Shuts and opens one water line by turning 90° about a vertical stem. Datum: its own centre, in mm.

- Two ring seats, one on each side along the flow, have spherical faces of radius 38 that touch at 25.5 to 29.5 from the flow axis. The waterway beyond them is 51 across.
- The stem comes from above and ends in a flat tang, 10 thick and 13.6 wide along its flats, its tip 30.5 to 30.8 above the centre.
- Shut, the ball must be free to move a little along the flow, so that pressure seats it.
- Open, debris of 45 must pass.
- Thrust when shut: 3.8 kN at 1.6 MPa; up to 25 N m through the tang if it sticks.
- At most 0.3 kg. Salt water, grit, long storage.
- Needed: 9,000 a year.

The mass limit rules out steel: about 95 cm³ of metal weighs 0.75 kg in stainless and 0.26 kg in aluminium. I turn the ball from a hollow 6061-T6 blank and hard anodise it, so that grit doesn't score the sealing surface.

The bore is 50 mm. When the ball is shut, the bore's mouths lie at the sides of the seat, and this size still leaves a land 2.5 mm wide there. A bore over 51.4 mm would eat into it. The ends are cut flat at ±28 mm, so the bore has no knife edge.

The slot for the tang runs across the bore. When the ball is shut the slot lies along the flow, and the ball slides on the tang toward its seat. Its floor is 30 mm up, just outside the seat's contact at 29.5, with 5 mm of metal left over the bore. It is 10.2 mm wide. At 25 N m the tang's edges press about 130 MPa, under half the alloy's yield.

The model, in CadQuery:

```python
"""Ball. Bored along z; +y is up, toward the stem. The slot lies across the bore, so that the shut ball floats onto its seat."""

import cadquery as cq

BALL_R, BALL_END, BORE_R, SLOT_Z, TANG_W, TANG_PLAY = 38, 28, 25, 30, 10, 0.2

ball = (
    cq.Workplane("XY")
    .sphere(BALL_R)
    .intersect(cq.Workplane("XY").box(4 * BALL_R, 4 * BALL_R, 2 * BALL_END))
    .faces(">Z")
    .workplane(origin=(0, 0, 0))
    .hole(2 * BORE_R)
)

slot = cq.Workplane("XY", origin=(0, SLOT_Z, 0)).box(
    2 * BALL_R, BALL_R, TANG_W + TANG_PLAY, centered=(True, False, True)
)

result = ball.cut(slot)
```
